The front end of a small stepper motor: it carries one rotor bearing, centres the stator and mounts the motor. Datum is the mounting face; positive is toward the stator.

- Machine side: 15.0 mm bore for centring, at least 2 mm deep. Four M2 screws on a 16 mm square enter 3 mm.
- Bearing: 12 mm outside, from 0.5 to 4 mm.
- Wave spring: 11.8 mm outside, 9.8 inside, 1.5 mm long when fitted in front of the bearing, 25 N.
- Rotor's tube: 7.9 mm, passes out through the front.
- Stator: 21 mm square, face at 7 mm. Its corners are ground to 25.99 mm across, 1.4 mm deep, true to its bore. Windings stand out 2 mm within 18.2 mm.
- Four M2 tie screws on the same 16 mm square enter 3 mm from the stator's side.
- The air gap is only 0.05 mm.
- Not magnetic; 1,500 a year.

With an air gap of 0.05 mm, bearing seat and stator centring have to share one clamping. So I mill both from the stator's side in 6061 aluminium, which is light and leaves the motor's flux alone. Mounting face and pilot follow from the other side.

Four lips stand 1.2 mm up at the corners, on a 26 mm circle, and grip the stator's ground corners with 0.01 mm of play. Their tips are chamfered so that the stator finds its way in. A pocket 19 mm across and 2.4 mm deep clears the windings.

The 12 mm bearing bore runs on 1 mm past the mounting face, into the pilot. This puts the spring where there is metal anyway and keeps the bell 7 mm thick. A 1 mm lip with an 11 mm hole holds the spring and lets the rotor's tube through.

Each M2 thread goes right through. Screws enter 3 mm from either end, which leaves 1 mm between their tips.

CAD program (build123d, mm):

```python
"""Front bell."""

from build123d import *

EDGE = 0.3
BASE = (Align.CENTER, Align.CENTER, Align.MIN)
BORE_D = 15
SLIP = 0.05
FRAME, FRAME_R = 21, 2
BOLT_SQUARE = 16
PILOT_D, PILOT_L = BORE_D, 2
FRONT_BELL_L = 7
ROOM_D = 19
FRONT_ROOM_L = 2.4
REGISTER_D = 26
REGISTER_L = 1.2
LIP_D, LIP_T = 11, 1
BEARING_D = 12
WAVE_X = LIP_T - PILOT_L
CORNERS = ((1, 1), (-1, 1), (-1, -1), (1, -1))
BOLTS = [(u * BOLT_SQUARE / 2, v * BOLT_SQUARE / 2) for u, v in CORNERS]


def half_section(points):
    """The half section of a turned piece, from (diameter, z) corners."""
    with BuildSketch(Plane.XZ, mode=Mode.PRIVATE) as section:
        Polygon(*[(d / 2, z) for d, z in points], align=None)
    return section.sketch


def rims(part, d, z):
    """The round edges of diameter d at height z."""
    return [e for e in part.edges().filter_by(GeomType.CIRCLE) if abs(e.radius - d / 2) < 1e-4 and abs(e.center().Z - z) < 1e-4]


def register_corners(d):
    """The four corners of the motor's square that lie outside the diameter d."""
    with BuildSketch(mode=Mode.PRIVATE) as corners:
        RectangleRounded(FRAME, FRAME, FRAME_R)
        Circle(d / 2, mode=Mode.SUBTRACT)
    return corners.sketch


def register_lead_in(z, way):
    """The cone that chamfers a bell's lips, whose tips lie at z and point this way."""
    with BuildPart(mode=Mode.PRIVATE) as cone:
        revolve(half_section([(0, z), (REGISTER_D + 2 * EDGE, z), (REGISTER_D - 2 * EDGE, z - 2 * way * EDGE), (0, z - 2 * way * EDGE)]), Axis.Z)
    return cone.part


with BuildPart() as bell:
    with BuildSketch():
        RectangleRounded(FRAME, FRAME, FRAME_R)
        with Locations(*BOLTS):
            Circle(2 / 2, mode=Mode.SUBTRACT)
    extrude(amount=FRONT_BELL_L)
    with Locations((0, 0, -PILOT_L)):
        Cylinder((PILOT_D - SLIP) / 2, PILOT_L, align=BASE)
    Hole(LIP_D / 2)
    with Locations((0, 0, FRONT_BELL_L)):
        CounterBoreHole(BEARING_D / 2, ROOM_D / 2, FRONT_ROOM_L, FRONT_BELL_L - WAVE_X)
    chamfer(rims(bell.part, PILOT_D - SLIP, -PILOT_L) + rims(bell.part, BEARING_D, FRONT_BELL_L - FRONT_ROOM_L)
            + rims(bell.part, ROOM_D, FRONT_BELL_L), EDGE)
    extrude(Plane.XY.offset(FRONT_BELL_L) * register_corners(REGISTER_D), REGISTER_L)
    add(register_lead_in(FRONT_BELL_L + REGISTER_L, 1), mode=Mode.SUBTRACT)

result = bell.part
```
